A thumb wheel is needed to set the speed of a power tool. It goes on a potentiometer with a knurled 6 mm plastic shaft. From the potentiometer's front face, a 7 mm bush stands out 5 mm and the shaft 11.3 mm. The shaft lies parallel to the handle's side wall, 11 mm inside its outer face, and a raised frame adds 0.4 mm. The window there leaves room for a wheel up to 27 mm across, between 2.5 and 14 mm from the potentiometer's face. It turns 300° and is worked by a gloved thumb. 3,000 a year.

The thumb must reach the rim through the window. At 26 mm across, the wheel stands 2 mm out of the wall, and 24 flutes give a glove something to push. It is 10.5 mm wide, which leaves 0.5 mm at each end of the room.

I mould it in unfilled PA6, tough enough to be pressed on: the 5.9 mm bore is 0.1 mm under the shaft, and the knurl bites into it. No screw is needed. The bore is blind, so the shaft's end sets the wheel's place. A 7.8 mm recess, 2.5 mm deep, clears the end of the bush.

A solid wheel this thick would sink as it cools. A ring-shaped hollow between hub and rim brings the walls to between 2 and 3 mm over most of the wheel. Everything opens to one side, so a two-plate mould makes it.

The part in FreeCAD (millimetres):

```python
"""Speed wheel. z = 0 is its open end, 3 mm in front of the potentiometer's front face; z points away from the potentiometer."""

import FreeCAD as App
import Part
from FreeCAD import Vector
from math import radians, tan

WHEEL_D = 26
WHEEL_W = 10.5
WHEEL_FLUTES = 24
POT_SHAFT = 6


def peg(d, z0, z1, taper=1):
    """A cone of diameter d at z0 that narrows by its taper on the way to z1."""
    return Part.makeCone(d / 2, d / 2 - (z1 - z0) * tan(radians(taper)), z1 - z0, Vector(0, 0, z0))


flute = peg(2.2, 0, WHEEL_W, -0.6).translated(Vector(WHEEL_D / 2 + 0.4, 0, 0))
flutes = [
    flute.rotated(Vector(0, 0, 0), Vector(0, 0, 1), i * 360 / WHEEL_FLUTES)
    for i in range(WHEEL_FLUTES)
]

groove = Part.makeCone(10.2, 10, WHEEL_W - 2.2).cut(Part.makeCone(5.4, 5.6, WHEEL_W - 2.2))

wheel = (
    peg(WHEEL_D, 0, WHEEL_W, 0.6)
    .cut(flutes)
    .cut(groove)
    .cut(peg(7.8, 0, 2.5, 1))  # clears the bush
    .cut(Part.makeCylinder((POT_SHAFT - 0.1) / 2, WHEEL_W - 2.2))  # the shaft's knurl bites into it
)

result = wheel
Part.show(result)
```
